A drone's arm swings sideways on a vertical pivot when it is packed for the trailer. We need the pin for that pivot.

- Fixed half of the hinge: two ears, reamed 12 mm, outer faces 108 mm apart, each 19.9 mm thick.
- Moving half: a lug 66 mm high between the ears, with a plastic bush at each end, 12 mm bore and 15 mm long.
- Swing: 127°, by hand, several times a day.
- In flight the arm's lift pulls sideways on the lower bush with about 4.5 kN.
- The pin goes in from above, must not fall out in vibration, and must come out for service with hand tools.
- Rain, dust and fertiliser.
- 400 a year.

The pin needs a hard, smooth surface for plastic bushes and must not rust. That points to 420 stainless, turned, hardened, ground and passivated. But 420 only stands the rain: the chlorides in many fertilisers pit it, so it misses the need. Before the pin is made, the steel must change to 17-4 PH stainless, aged to about 40 HRC, which is still hard enough for plastic bushes and resists rust about as well as 304.

The shank is ground to 11.95 mm, 0.05 mm under the bores, so it pushes in by hand without much shake. Shear is 4,500 N over 112 mm², or 40 MPa. The bush sees 4,500 / (12 × 15) = 25 MPa.

A head 16 mm across and 2 mm thick rests on the upper ear. Since it is on top, gravity keeps the pin in place even if the retainer is lost. Below the lower ear, a groove 8 mm in diameter takes a standard E-clip. It starts 0.6 mm past the ear's face, which lets the clip snap on without rubbing against the ear. The clip carries almost nothing, and a screwdriver removes it. The tip has a 0.8 mm chamfer to find the bushes. Overall length is 115 mm.

The part in build123d (millimetres):

```python
"""Fold pin."""

from build123d import *

HINGE_H = 108
FOLD_PIN = 12
PIN_PLAY, PIN_HEAD, CLIP_GROOVE, CLIP_T, CLIP_PLAY = 0.05, 2, 8, 1, 0.6


def outline(points, radius=0):
    """A closed sketch through (x, y) or (x, y, corner radius)."""
    turn = sum(a[0] * b[1] - b[0] * a[1] for a, b in zip(points, [*points[1:], points[0]]))
    face = Face(Wire.make_polygon([p[:2] for p in (points if turn > 0 else points[::-1])]))
    for p in points:
        if r := p[2] if len(p) > 2 else radius:
            face = face.fillet_2d(r, [face.vertices().sort_by_distance((*p[:2], 0))[0]])
    return face


def pin_profile(d):
    r, groove, end = (d - PIN_PLAY) / 2, -HINGE_H - CLIP_PLAY, -HINGE_H - 5
    return [(0, PIN_HEAD), (d / 2 + 1.5, PIN_HEAD), (d / 2 + 2, PIN_HEAD - 0.5), (d / 2 + 2, 0), (r, 0), (r, groove), (CLIP_GROOVE / 2, groove), (CLIP_GROOVE / 2, groove - CLIP_T - 0.05),
            (r, groove - CLIP_T - 0.05), (r, end + 0.8), (r - 0.8, end), (0, end)]


d = FOLD_PIN

with BuildPart() as pin:
    with BuildSketch(Plane.XZ):
        add(outline(pin_profile(d)))
    revolve(axis=Axis.Z)

result = pin.part
```
